Two plain bearings in a photometer's wavelength drive are to be one part, so 3,000 are needed a year, and both sit in 8 mm reamed holes. The first, in a 6 mm aluminium plate, guides the grating's 4.95 mm steel pivot under about 2 N of side load, with as little tilt as possible; it also carries the grating's holder 1 mm above the plate, while a lever on the same pivot turns with its top face 9.1 mm below the plate. The second, in a 2 mm steel sheet, takes the 4.94 mm end of a lead screw, which enters by 4 mm, and its end face, 9 mm in from the sheet, stops the M8 drive nut, which can push with at most 90 N if the motor runs on; both turn slowly, indoors at 5 to 40 °C.

Slow turning under a few newtons suits a plain bearing, and phosphor bronze runs well on steel. The part is turned from bar and its 5 mm bore is reamed.

The spigot is 8.03 mm, a press fit of 0.03 mm in the reamed hole, with a chamfered end to start it. Pressing closes the bore by about 0.015 mm in the plate, so the pivot keeps 5 − 0.015 − 4.95 = 0.035 mm of clearance there, and 5 − 4.95 = 0.05 mm in the body, which is not squeezed. Over the full 16 mm length that allows a tilt of (0.035 + 0.05) / 2 / 16 = 0.0027 rad.

The spigot is 7 mm long: through the 6 mm plate and 1 mm beyond, where the grating's holder rests on it. The 10 mm body is 9 mm long. Under the plate that leaves the lever 0.1 mm of end play; in the sheet it puts the nut's stop in place.

The nut pushes the body's shoulder against the sheet, so the press fit does not carry the 90 N.

CAD program (OpenSCAD, mm):

```openscad
// Bush. z = 0 is the body's free end; the shoulder at z = BUSH_L lies against the plate or the sheet.

$fn = 96;
eps = 0.01;

BUSH_L = 9;
BUSH = [[10, 0], [10, BUSH_L], [8.03, BUSH_L], [8.03, 15.6], [7.6, 16]];  // pressing closes its bore by 0.015, which the journals allow for

// Revolves a list of [diameter, z] about z.
module turned(profile) {
    rotate_extrude()
        polygon(concat(
            [[0, profile[0][1]]],
            [for (p = profile) [p[0] / 2, p[1]]],
            [[0, profile[len(profile) - 1][1]]]
        ));
}

module make_round(profile, bore = 0) {
    z0 = profile[0][1];
    z1 = profile[len(profile) - 1][1];
    difference() {
        turned(profile);
        if (bore > 0)
            translate([0, 0, z0 - eps])
                cylinder(d = bore, h = z1 - z0 + 2 * eps);
    }
}

make_round(BUSH, bore = 5);
```
